The drive wheel of an indoor robot turns on a fixed 16 mm axle, and something must keep that axle from rotating or dropping out of its suspension arm. The axle lies in a slot open at the bottom, with a flat 10.6 mm wide facing down, 6 mm below its centre. The flat is 27.8 mm long, as the arm is wide, and at both its ends the axle is round again. The arm's underside is 5.5 mm below that centre, 27.8 mm wide and ending 27 mm ahead of it, with an M8 thread 16 mm to each side of the axle.

The motor's peak reaction is 13 N m, in both directions. Everything, screw heads included, must stay within 22 mm below the axle's centre. We need 400 a year.

A flat plate pulled against the axle's flat does both jobs. It is laser-cut from 9.53 mm S235 and zinc plated, 54 x 27.6 mm with two 9 mm holes, and needs no bending or machining.

The flat stands 0.5 mm lower than the arm, so the plate bridges from screw to screw and all its force lands on the axle. At 8 N m and a friction of 0.18, each M8 screw pulls about 4 kN. Together they hold 8 kN x 5.3 mm = 42 N m against the 13 N m peak.

That bridge bends: 4,000 N x 13.4 mm over a section of 418 mm³ gives 128 MPa, 0.55 of yield. With button-head screws the stack ends 20 mm below the axle's centre, inside the 22 allowed.

The part in FreeCAD (millimetres):

```python
"""Axle clamp. Its upper face lies on z = 0 and bears on the axle's flat, 6 mm below the axle's centre."""

import FreeCAD as App
import Part
from FreeCAD import Vector

T_CAP = 9.53
FIT = 0.2  # gap between pieces that lie in each other
CLEAR = {3: 3.4, 4: 4.5, 5: 5.5, 8: 9}  # clearance holes, ISO 273 medium
ARM_W = 27.8
CLAMP_L, CLAMP_SCREWS = 54, 32

width = ARM_W - FIT
clamp = Part.makeBox(CLAMP_L, width, T_CAP, Vector(-CLAMP_L / 2, -width / 2, -T_CAP))
upright = [e for e in clamp.Edges if e.BoundBox.ZLength > T_CAP / 2]
clamp = clamp.makeFillet(4, upright)

for x in (-CLAMP_SCREWS / 2, CLAMP_SCREWS / 2):
    clamp = clamp.cut(Part.makeCylinder(CLEAR[8] / 2, T_CAP + 2, Vector(x, 0, -T_CAP - 1)))

result = clamp
Part.show(result)
```
